The first pinion of a micro servo sits on a motor shaft 0.5 mm in diameter that stands 1.0 mm proud of the motor's face, with a 0.05 mm chamfer on its end. It drives a 40-tooth wheel of module 0.12 and 22.5° pressure angle, 2.94 mm from the shaft's axis, at a ratio near 4.4. That wheel has a tip radius of 2.47 mm and lies 0.2 to 0.7 mm above the motor's face. From 1.75 mm up, another wheel comes within 0.51 mm of the shaft's axis.

The motor gives 0.17 mN·m at stall and runs at up to 44,000 rpm both ways. The wheel is lowered into mesh after the pinion is on. 200,000 are needed yearly.

Nine teeth give 40 / 9 = 4.44. So few would be undercut at 22.5°, so the profile is shifted outward and the roots are fully rounded. The teeth are 1.1 mm long, more than the wheel needs, and end below the other wheel. Their upper ends are chamfered so that the first wheel slides in.

An injection-moulded acetal pinion can grip the shaft by itself. The bore is 0.48 mm, a 4% stretch. If the pressure relaxes to 20 MPa, it still holds 0.15 × 20 × π × 0.5² × 0.70 / 2 = 0.8 mN·m over the 0.70 mm between the bore's lead-in and the shaft's chamfer, nearly five times the stall torque. That stretch is high for good and needs an ageing test.

The bore is blind and 0.85 mm deep. The shaft's end stops on its floor, which leaves the pinion 0.15 mm off the motor without a gauge. The solid 0.85 mm nose takes the press tool and the gate.

The part in FreeCAD (millimetres):

```python
"""Motor pinion; z = 0 is its lower end, 0.15 mm above the motor's face. Its bore is blind, and the shaft's end stops on the floor; the solid nose takes the gate and the press tool."""

import math
import FreeCAD as App
import Part
from FreeCAD import Vector

LEAD_IN = 0.1
SHAFT_PRESS = 0.02  # of the motor's shaft in its pinion
MOTOR_SHAFT_D, MOTOR_SHAFT_L = 0.5, 1.0
MOTOR_CENTRES = 2.94


class Mesh:
    def __init__(self, pinion, wheel, module, angle, centres, pinion_addendum, wheel_addendum, pinion_thickness, backlash):  # the last four in modules
        self.pinion = pinion
        self.wheel = wheel
        self.module = module
        self.angle = angle
        self.centres = centres
        self.pinion_addendum = pinion_addendum
        self.wheel_addendum = wheel_addendum
        self.pinion_thickness = pinion_thickness
        self.backlash = backlash


MOTOR_MESH = Mesh(9, 40, 0.12, 22.5, MOTOR_CENTRES, 1.4, 0.6, 2.0, 0.12)
TIP_CLEARANCE = 0.2  # in modules
TOOTH_CHAMFER = 0.2
MOTOR_PINION_L, MOTOR_PINION_FACE, PINION_NOSE_D, PINION_LIFT = 1.6, 1.1, 0.85, 0.15


def polar(radius, degrees):
    return Vector(radius * math.cos(math.radians(degrees)), radius * math.sin(math.radians(degrees)), 0)


def involute(angle):
    return math.tan(angle) - angle


def tip_radii(mesh):
    return mesh.module * (mesh.pinion / 2 + mesh.pinion_addendum), mesh.module * (mesh.wheel / 2 + mesh.wheel_addendum)


def gear_outline(mesh, teeth, tip_r, mate_tip_r, thickness, turn):
    """Involute teeth with fully rounded roots, the first on +X before the turn; the thickness is in modules."""
    alpha = math.radians(mesh.angle)
    base_r = mesh.module * teeth / 2 * math.cos(alpha)
    root_r = mesh.centres - mate_tip_r - TIP_CLEARANCE * mesh.module

    def pressure(radius):
        return math.acos(min(1, base_r / radius))

    def half_angle(radius):
        return math.degrees(thickness / teeth + involute(alpha) - involute(pressure(radius)))

    # the root's round meets both flanks on a tangent
    fillet_r = root_r
    for _ in range(5):
        gap = math.radians(180 / teeth - half_angle(fillet_r))
        fillet_r = root_r / math.cos(gap) + fillet_r * math.tan(gap) * math.tan((math.pi / 2 - pressure(fillet_r) - gap) / 2)
    foot_r = max(base_r, fillet_r)
    flank = [foot_r + (tip_r - foot_r) * k / 4 for k in range(5)]

    edges = []
    for k in range(teeth):
        middle = turn + 360 * k / teeth
        for side in (-1, 1):
            points = [polar(r, middle + side * half_angle(r)) for r in flank]
            if foot_r > fillet_r:
                edges.append(Part.LineSegment(polar(fillet_r, middle + side * half_angle(foot_r)), points[0]).toShape())
                edges.append(Part.Arc(*points[:3]).toShape())
                edges.append(Part.Arc(*points[2:]).toShape())
            else:
                edges.append(Part.Arc(*points[::2]).toShape())
        edges.append(Part.LineSegment(polar(tip_r, middle - half_angle(tip_r)), polar(tip_r, middle + half_angle(tip_r))).toShape())
        edges.append(Part.Arc(polar(fillet_r, middle + half_angle(foot_r)), polar(root_r, middle + 180 / teeth),
                              polar(fillet_r, middle + 360 / teeth - half_angle(foot_r))).toShape())
    return Part.Face(Part.Wire(Part.sortEdges(edges)[0]))


def end_chamfer(radius, size):
    """The ring that chamfers the teeth of that tip radius, where they end at z = 0."""
    base = Vector(0, 0, -2 * size)
    ring = Part.makeCylinder(radius + size, 2 * size, base)
    return ring.cut(Part.makeCone(radius + size, radius - size, 2 * size, base))


def pinion_teeth(mesh, height, toward):
    """A pinion stands with a tooth toward its wheel; its end is chamfered, for the wheel to slide into mesh."""
    pinion_r, wheel_r = tip_radii(mesh)
    outline = gear_outline(mesh, mesh.pinion, pinion_r, wheel_r, mesh.pinion_thickness, toward)
    ring = end_chamfer(pinion_r, TOOTH_CHAMFER)
    return outline.extrude(Vector(0, 0, height)).cut(ring.translated(Vector(0, 0, height)))


def seat(d, depth):
    """A blind hole with a lead-in, from z = 0 upward."""
    lead_in = Part.makeCone(d / 2 + LEAD_IN, d / 2, LEAD_IN)
    return lead_in.fuse(Part.makeCylinder(d / 2, depth - LEAD_IN, Vector(0, 0, LEAD_IN)))


teeth = pinion_teeth(MOTOR_MESH, MOTOR_PINION_FACE, 0)
pinion = teeth.fuse(Part.makeCylinder(PINION_NOSE_D / 2, MOTOR_PINION_L)).removeSplitter()
pinion = pinion.cut(seat(MOTOR_SHAFT_D - SHAFT_PRESS, MOTOR_SHAFT_L - PINION_LIFT)).removeSplitter()

result = pinion
Part.show(result)
```
